Design the wing body for a 0.65 kg electric UAV that must land at 9 m/s and stand a 4 g pull-up (25.5 N of lift). Span at most 1.2 m; as light as possible. 100 a year, outdoors.

Datum: middle of the leading edge, on the underside; y aft.

- It sits on a flat saddle. Two M3 screws at x ±34.5, y 19 pass through 5.5 mm bushes, 14 mm high, with 9 mm flanges.
- The front deck stands up into the root as far as y 12, tapering from 76 to 62 mm wide.
- A 3 mm plywood tongue, 57 mm wide, is glued 6 mm deep at y 115.
- Ailerons 165 mm long, centred at x ±372, hinge at y 120 on 2 mm shanks, 12 mm deep. Each has two, 55 mm to either side of its middle; their axis lies 5.3 mm above the underside at that middle.
- Each servo (22.8 × 12.2 mm, ears 32.3 mm) lies on its side, shaft at y 72, arm at x ±372; its case reaches 30 mm inboard of the arm. Leads run to the middle at y 80.
- Available: carbon tube 6 × 5 × 700 mm; 1 mm foam sheet to close the underside.

With a lift coefficient of 1.1, 9 m/s needs 0.12 m². I take 1,070 × 155 mm, about 0.16 m², which stalls near 7.7 m/s.

Solid 150 g/l foam would weigh 300 g. So the wing is routed from below into 18 bays, leaving a 2 mm top wall and 3 mm ribs, with a 1 mm deep rebate for the closing sheet. The flat-bottomed section, 17.2 mm thick, lies steadily on the router and on the saddle.

The tube goes into a groove at y 42, near the thickest point. The root moment is 12.75 N × 267 mm = 3,400 N mm, or 310 MPa in the tube.

The underside is flat to x 289, then sweeps up to 20 mm at the tips, which helps it to level itself. Grooves through the ribs take the servo leads. The foam stays solid round the bushes, and a 10 mm rib surrounds the tongue. Bay corners have 6 mm radii.

The part in CadQuery (millimetres):

```python
"""Wing."""

import math
import cadquery as cq

SIDES = (1, -1)  # left, right
SMALL_R = 1.6
BALL_R = 4.1
WING_OPENING = (58, 130)
PLY = 3
SPAN, CHORD, EDGE = 1070, 155, 1.5
AIRFOIL = [(CHORD, EDGE), (140, 5.2), (116, 10.1), (93, 13.9), (70, 16.4), (47, 17.2), (28, 16), (15, 13.3), (7, 10), (2, 6.5), (0, 3.2), (2, 0.9), (8, 0)]
FLAT_TO, BLEND_R, TIP_FROM, TIP_R = 289, 2800, 455, 320  # flat, a long sweep, and the curl of the tip
CAP, CAP_SWEEP, CAP_END = 26, (10, 36), 0.7  # the rounded tip, what it takes from the leading and the trailing edge, and the share of the thickness that it keeps
ROOT_NOTCH, NOTCH_R, NOTCH_CHAMFER = (39, 31, 12.5), 3.5, 2.6  # half widths in front and behind, depth
PANEL_LINE, PANEL_GROOVE = 100, (1, 0.4, 140)
WING_WALL, BAY, BAY_CORNER, SKIN, SKIN_LAP = 2, (11, 136), 6, 1, 3
REBATE_R = 0.5  # at the foot of the skin's rebate, which stands as far off the skin
TONGUE_Y, TONGUE_SUNK, TONGUE_RIB = 115, 6, 10  # the tongue that holds the wing's rear down: its place on the chord, its depth in the wing, and the rib round it
LUG_PLAY = (0.5, 0.2)
BAYS = [(-40, 40, 28, TONGUE_Y - TONGUE_RIB / 2), (-40, 40, TONGUE_Y + TONGUE_RIB / 2, BAY[1]), (43, 98.5, *BAY), (101.5, 190, *BAY), (193, 283, *BAY), (286, 338, BAY[0], 105),
        (341, 379, BAY[0], 47), (341, 379, 86.5, 114), (382, 458, BAY[0], 105), (461, 502, *BAY)]
SPAR_D = 6
SPAR_LONG = 700
SPAR_AT = (42, 12.4)
LEAD_WAY = 80
LEAD_NOTCH = (6, 9)
WING_SCREW_X, WING_SCREW_Y = 34.5, 19
BUSH_D, BUSH_HIGH, BUSH_FLANGE, BUSH_PLAY = 5.5, 14, (9, 1.2), (0.1, 0.5)
AILERON_X, AILERON_LONG, AILERON_HINGE, AILERON_AXIS, AILERON_HINGES = 372, 165, 120, 4.7, (-55, 55)
AILERON_LIFT = 0.6
WING_SERVO_Y = 72
HINGE_GAP = 0.5
HINGE_SHANK = 2
HINGE_LONG = 12
HINGE_NOTCH = (5, 1.75)
SERVO_CASE = (22.8, 12.2)
SERVO_AXIS = 6.1
SERVO_DOWN = 15.9
SERVO_EARS = 32.3
ARM_TOP = 15
ARM_THICK = 1.5
SERVO_MID = SERVO_AXIS - SERVO_CASE[0] / 2
ROD_ASIDE = 2.6


def point(place, x=0, y=0, z=0):
    return (place * cq.Location((x, y, z))).toTuple()[0]


def between(rows, at):
    """The row at that place, on curves that pass through the given rows and never overshoot them."""
    k = min(max(sum(row[0] <= at for row in rows) - 1, 0), len(rows) - 2)

    def slope(i, j):
        p, q = ((rows[n + 1][j] - rows[n][j]) / (rows[n + 1][0] - rows[n][0]) for n in (max(i - 1, 0), min(i, len(rows) - 2)))
        return 2 * p * q / (p + q) if p * q > 0 else 0

    step = rows[k + 1][0] - rows[k][0]
    t = (at - rows[k][0]) / step
    return [(1 - t) ** 2 * ((1 + 2 * t) * a + t * step * slope(k, j)) + t * t * ((3 - 2 * t) * b + (t - 1) * step * slope(k + 1, j))
            for j, (a, b) in enumerate(zip(rows[k], rows[k + 1]))]


def outline(*corners):
    """A sketch through corners (x, y) or (x, y, radius)."""
    sketch = cq.Sketch().polygon([c[:2] for c in (*corners, corners[0])]).reset()
    for x, y, radius in (c for c in corners if len(c) > 2):
        sketch = sketch.vertices(cq.selectors.NearestToPointSelector((x, y, 0))).fillet(radius).reset()
    return sketch


def both_sides(corners):
    return [*corners, *[(-x, *rest) for x, *rest in corners[::-1]]]


def drilled(d, depth):
    """A blind hole down from z = 0, with the point of a 118 degree drill."""
    return (
        cq.Workplane("XZ")
        .polyline([(0, 0), (d / 2, 0), (d / 2, -depth), (0, -depth - d / 2 / math.tan(math.radians(59)))])
        .close()
        .revolve(360, (0, 0, 0), (0, 1, 0))
    )


def rise(x):
    """Height of the wing's underside: flat, a long sweep past the aileron, and curling up to the tip."""
    sweep = min(max(abs(x), FLAT_TO), TIP_FROM) - FLAT_TO
    start = TIP_R * (TIP_FROM - FLAT_TO) / BLEND_R
    curl = max(abs(x) - TIP_FROM, 0) + start
    return BLEND_R - math.sqrt(BLEND_R**2 - sweep**2) + math.sqrt(TIP_R**2 - start**2) - math.sqrt(TIP_R**2 - curl**2)


def wing_panel(side):
    """On the wing's underside, at the leading edge ahead of an aileron's middle."""
    return cq.Location((side * AILERON_X, 0, rise(AILERON_X)), (0, 1, 0), -side * math.degrees(math.asin((AILERON_X - FLAT_TO) / BLEND_R)))


AILERON_LINE = cq.Location((0, AILERON_HINGE, AILERON_LIFT + AILERON_AXIS))
ARM_MID = ARM_TOP - ARM_THICK / 2


def stations(start, end, step):
    count = round((end - start) / step)
    return [start + (end - start) * k / count for k in range(count + 1)]


def oblong(y0, y1, z0, z1, *radius):
    return [(y0, z0, *radius), (y1, z0, *radius), (y1, z1, *radius), (y0, z1, *radius)]


def ball_cut(x, y, z, d, high):
    """What a ball cutter takes from below, with its centre going from -x to x. It clears so much below its centre."""
    r, s = d / 2, d / 2 * math.sqrt(0.5)
    slot = cq.Workplane(origin=(0, y, z)).slot2D(2 * x + d, d).extrude(-high)
    return (
        cq.Workplane(origin=(0, y, z))
        .moveTo(-x - r, 0)
        .threePointArc((-x - s, s), (-x, r))
        .lineTo(x, r)
        .threePointArc((x + s, s), (x + r, 0))
        .close()
        .revolve(180, (0, 0, 0), (1, 0, 0))
        .union(slot)
    )


def notch_corners(ahead=16):
    """The left side of the wing's root notch, from ahead of the leading edge."""
    front, back, deep = ROOT_NOTCH
    return [(front + (front - back) * ahead / deep * 0.8, -ahead), (back, deep, NOTCH_R)]


def airfoil_curve(x=0, lift=0, lead=0, chord=CHORD, thick=1):
    """The section from the trailing edge over the top and round the nose, at x."""
    steps = [0.0]
    for a, b in zip(AIRFOIL, AIRFOIL[1:]):
        steps.append(steps[-1] + math.sqrt(math.dist(a, b)))
    points = [cq.Vector(x, lead + y * chord / CHORD, lift + min(z, EDGE + (z - EDGE) * thick)) for y, z in AIRFOIL]
    ways = [(points[1] - points[0]) * (1 / steps[1]), cq.Vector(0, (points[-1] - points[-2]).y * 1.3 / (steps[-1] - steps[-2]), 0)]
    return cq.Edge.makeSpline(points, tangents=ways, parameters=steps, scale=False)


def closed(curve, floor=None):
    """A curve closed by a level underside."""
    a, b = curve.startPoint(), curve.endPoint()
    corners = [b, cq.Vector(a.x, a.y, b.z), a] if floor is None else [b, cq.Vector(b.x, b.y, floor), cq.Vector(a.x, a.y, floor), a]
    return cq.Wire.assembleEdges([curve, *(cq.Edge.makeLine(p, q) for p, q in zip(corners, corners[1:]))])


def ceiling_curve():
    """The underside of the wing's top wall"""
    top = airfoil_curve()
    rows = []
    for k in range(185, -1, -1):
        p, way = top.positionAt(k / 200), top.tangentAt(k / 200)
        rows.append((p.y - way.z * WING_WALL, p.z + way.y * WING_WALL))
    front, back = BAY[0] - 3, BAY[1] + 3
    ys = [front + (back - front) * (k / 12) ** 1.5 for k in range(13)]
    return cq.Edge.makeSpline([cq.Vector(0, y, between(rows, y)[1]) for y in ys])


def wing_bay(x0, x1, y0, y1):
    """The room between two ribs, open below"""
    ceiling = ceiling_curve()
    sections = [closed(ceiling.moved(cq.Location((x, 0, rise(x)))), floor=-9) for x in stations(x0 - 2, x1 + 2, (x1 - x0 + 4) / 4)]
    room = cq.Workplane(origin=(0, 0, -7)).placeSketch(outline(*oblong(x0, x1, y0, y1, BAY_CORNER))).extrude(50)
    return cq.Workplane(obj=cq.Solid.makeLoft(sections)).intersect(room).faces(">Z").edges().fillet(BALL_R)


def tip_curves():
    """Sections of the rounded tip, which ends in a low flat."""
    turns = [math.radians(10 * k) for k in range(9)]
    curves = []
    for t in turns:
        x = SPAN / 2 - CAP + CAP * math.sin(t) / math.sin(turns[-1])
        curves.append(airfoil_curve(x, rise(x), CAP_SWEEP[0] * (1 - math.cos(t)),
                                    CHORD - sum(CAP_SWEEP) * (1 - math.cos(t)), 1 - (1 - CAP_END) * (t / turns[-1]) ** 3))
    return curves


def under_wing(low, high, plan, half=SPAN / 2):
    """What lies between two heights above the wing's underside, within a plan."""
    sheet = cq.Workplane("XZ", origin=(0, -50, 0)).moveTo(-half, rise(half) + high)
    for z, way in ((low, 1), (high, -1)):
        at = lambda x: (way * x, rise(x) + z)
        sheet = (
            sheet.lineTo(*at(-half))
            .threePointArc(at(-(half + TIP_FROM) / 2), at(-TIP_FROM))
            .threePointArc(at(-(TIP_FROM + FLAT_TO) / 2), at(-FLAT_TO))
            .lineTo(*at(FLAT_TO))
            .threePointArc(at((FLAT_TO + TIP_FROM) / 2), at(TIP_FROM))
            .threePointArc(at((TIP_FROM + half) / 2), at(half))
        )
    return sheet.close().extrude(-(CHORD + 100)).intersect(cq.Workplane().placeSketch(plan).extrude(60, both=True))


def skin_corners(gap=0):
    """The plan of the lower skin, clear of the ailerons and the root notch"""
    front, back, end = BAY[0] - SKIN_LAP + 1 - gap, BAY[1] + SKIN_LAP - 1 + gap, BAYS[-1][1] + SKIN_LAP + gap
    inner, outer, beam = AILERON_X - AILERON_LONG / 2 - 4 + gap, AILERON_X + AILERON_LONG / 2 + 4 - gap, AILERON_HINGE - 3.5 + gap
    root, screws = WING_SCREW_X + 7 - gap, WING_SCREW_Y + 6 - gap
    return both_sides([(root, screws, 2), (root, front, 2), (end, front, 2), (end, back, 2), (outer, back, 2), (outer, beam, 2), (inner, beam, 2), (inner, back, 2)])


def servo_pocket():
    """Middle and sizes of an aileron servo's pocket on the left panel"""
    inboard, outboard = -ARM_MID - SERVO_DOWN - 0.8, ROD_ASIDE + 1
    return ((inboard + outboard) / 2, WING_SERVO_Y + SERVO_MID), (outboard - inboard, SERVO_EARS + 0.6)


def servo_seat():
    (x, y), (long, wide) = servo_pocket()
    return oblong(AILERON_X + x - long / 2, AILERON_X + x + long / 2, y - wide / 2, y + wide / 2, SMALL_R)


def tongue_slot():
    """Plan of the wing's slot for its tongue."""
    x, y = WING_OPENING[0] / 2 - LUG_PLAY[0] + SMALL_R - 0.1, PLY / 2 + 0.15
    return oblong(-x, x, TONGUE_Y - y, TONGUE_Y + y, SMALL_R)


def hinge_notches(xs, y=0):
    """Plans of the notches for the knuckles, on a hinge line at y"""
    return [oblong(x - HINGE_NOTCH[0] / 2, x + HINGE_NOTCH[0] / 2, y - HINGE_NOTCH[1], y + HINGE_NOTCH[1], SMALL_R) for x in xs]


def aileron_bay():
    """Plans of the left aileron's bay and of its hinges' notches."""
    hinges = [point(wing_panel(1) * AILERON_LINE, x)[0] for x in AILERON_HINGES]
    half = AILERON_LONG / 2 + 1.5
    return [oblong(AILERON_X - half, AILERON_X + half, AILERON_HINGE - HINGE_GAP, CHORD + 8, SMALL_R), *hinge_notches(hinges, AILERON_HINGE)]


def wing_grooves():
    """The left end of the spar's groove and of the way for the servos' leads, through the ribs"""
    leads = (servo_seat()[0][0] + LEAD_NOTCH[0] / 2, LEAD_WAY, SKIN + LEAD_NOTCH[1] - LEAD_NOTCH[0] / 2)
    return [(SPAR_LONG / 2, *SPAR_AT), leads]


def hinge_hole(x):
    """The mouth of the hole for a hinge's shank, forward of the hinge line; its z points out."""
    return cq.Location((x, -HINGE_GAP, 0), (1, 0, 0), -90)


def wing_hinge_holes():
    return [wing_panel(side) * AILERON_LINE * hinge_hole(x) for side in SIDES for x in AILERON_HINGES]


def outer_panel():
    """The rising part of the left wing, and its tip."""
    sweep = [airfoil_curve(x, rise(x)) for x in stations(FLAT_TO, SPAN / 2 - CAP, 10)]
    return [cq.Solid.makeLoft([closed(curve) for curve in curves]) for curves in (sweep, tip_curves())]


def panel_path():
    """The middle of a panel line's round groove, which runs out at both ends."""
    (wide, deep, long), top = PANEL_GROOVE, airfoil_curve(PANEL_LINE)
    places = [k / 54 for k in range(48) if abs(top.positionAt(k / 54).y - CHORD / 2) < long / 2]
    points = []
    for t in places:
        way = top.tangentAt(t)
        out = wide / 2 + (0.1 if t in (places[0], places[-1]) else -deep)
        points.append(top.positionAt(t) + cq.Vector(0, way.z, -way.y) * out)
    return cq.Edge.makeSpline(points)


outer, tip = outer_panel()

path = panel_path()
panel_line = cq.Workplane(cq.Plane(origin=path.positionAt(0), normal=path.tangentAt(0))).circle(PANEL_GROOVE[0] / 2).sweep(path)

seat = (
    cq.Workplane(origin=(0, 0, -2))
    .placeSketch(outline(*servo_seat()))
    .extrude(30)
    .intersect(cq.Workplane(cq.Plane(wing_panel(1))).box(400, 400, 2 * SERVO_CASE[1]))
)

aileron_room = cq.Workplane()
for plan in aileron_bay():
    aileron_room = aileron_room.union(cq.Workplane(origin=(0, 0, -2)).placeSketch(outline(*plan)).extrude(30))

rebate = (
    under_wing(-2, SKIN, outline(*skin_corners(REBATE_R)))
    .faces()
    .filter(lambda face: abs(face.normalAt().z) < 0.1)
    .edges()
    .filter(lambda edge: edge.positionAt(0.5).z > rise(edge.positionAt(0.5).x) + SKIN / 2)
    .fillet(REBATE_R)
)

middle_bays = [wing_bay(*bay).val() for bay in BAYS[:2]]
left = [*[wing_bay(*bay).val() for bay in BAYS[2:]], seat.val(), aileron_room.val(), panel_line.val()]

middle = cq.Solid.extrudeLinear(closed(airfoil_curve(-FLAT_TO)), [], cq.Vector(2 * FLAT_TO, 0, 0))
notch = outline(*both_sides(notch_corners()))
wing = (
    cq.Workplane(obj=middle)
    .union(cq.Workplane().newObject([outer, tip, outer.mirror("YZ"), tip.mirror("YZ")]))
    .cut(cq.Workplane(origin=(0, 0, NOTCH_CHAMFER)).placeSketch(notch).extrude(20))
    .cut(cq.Workplane(origin=(0, 0, NOTCH_CHAMFER)).placeSketch(notch).extrude(-(NOTCH_CHAMFER + 1), taper=-45))
    .cut(rebate)
    .cut(cq.Workplane().newObject([*middle_bays, *left, *[cut.mirror("YZ") for cut in left]]))
    .cut(cq.Workplane().placeSketch(outline(*tongue_slot())).extrude(TONGUE_SUNK))
)
for groove in wing_grooves():
    wing = wing.cut(ball_cut(*groove, SPAR_D, 15))

screws = cq.Workplane(origin=(0, 0, BUSH_HIGH - BUSH_FLANGE[1])).pushPoints([(side * WING_SCREW_X, WING_SCREW_Y) for side in SIDES])
wing = wing.cut(screws.circle(BUSH_FLANGE[0] / 2 + BUSH_PLAY[1]).extrude(10))
screws = cq.Workplane(origin=(0, 0, BUSH_HIGH - BUSH_FLANGE[1])).pushPoints([(side * WING_SCREW_X, WING_SCREW_Y) for side in SIDES])
wing = wing.cut(screws.circle(BUSH_D / 2 + BUSH_PLAY[0]).extrude(-BUSH_HIGH))

for place in wing_hinge_holes():
    wing = wing.cut(cq.Workplane(obj=drilled(HINGE_SHANK, HINGE_LONG).val().moved(place)))

result = wing
```
